A motor's brush windows are closed by covers 90 mm square, and each needs a gasket against coolant splash and dust to IP54; at four a motor that makes 4,000 a year. From the cover's middle, with x across and y rearward, the window spans x = -37 to 37 and y = -41 to 32 mm, with bevels on the lines x + y = -60 and 60 and on its other front corner; round it runs a bed 1.3 mm below the cover's seat, except at two opposite corners, beyond x + y = -68.5 and 68.5, where bare metal pads hold the screws and must touch the cover. The cover is opened for every brush change, and the gasket should stay on it.

Since the cover closes on metal pads, the bed's depth sets the squeeze. Foam 2 mm thick in a 1.3 mm bed is compressed by 35%, whatever the screws' torque. Closed cells keep splash from soaking through, and an adhesive face holds the gasket to the cover.

The outline follows the 90 mm cover, with two corners cut off on x + y = -67.5 and 67.5. That keeps the foam about 0.7 mm away from the pads, so none is trapped under the metal contact. The opening matches the window.

The sealing land is 8 mm wide at the sides, about 5 mm beside the pads and 4 mm at the front edge, its narrowest place. A steel-rule die cuts outline and opening in one stroke and is cheap enough for 4,000 a year.

The model, in CadQuery:

```python
"""Cover gasket."""

import cadquery as cq

HOUSING_L = 108
COVER_W = 90
COVER_GAP = 1
COVER_START = HOUSING_L - COVER_W
COVER_CORNER = 2.5
COVER_MIDDLE = COVER_START + COVER_W / 2
GASKET_T = 2
BED_CUT = 68.5  # x + y of the edge of the two bare pads, which bear and earth a cover
WINDOW = ((19, 22), (37, 40), (37, 86), (28, 95), (-37, 95), (-37, 40), (-19, 22))
WINDOW_CORNER = 4


def without_pads(half, rear, cut):
    """Corners of a cover's square, about its middle, less the two that hold the screws."""
    return [(half - cut, -half), (half, -half), (half, cut - half), (cut - rear, rear), (-half, rear), (-half, half - cut)]


window = (
    cq.Workplane("XY")
    .polyline([(x, z - COVER_MIDDLE) for x, z in WINDOW])
    .close()
    .extrude(GASKET_T)
    .edges("|Z")
    .fillet(WINDOW_CORNER)
)

gasket = (
    cq.Workplane("XY")
    .polyline(without_pads(COVER_W / 2, COVER_W / 2, BED_CUT - COVER_GAP))
    .close()
    .extrude(GASKET_T)
    .edges("|Z")
    .fillet(COVER_CORNER)
    .cut(window)
)

result = gasket
```
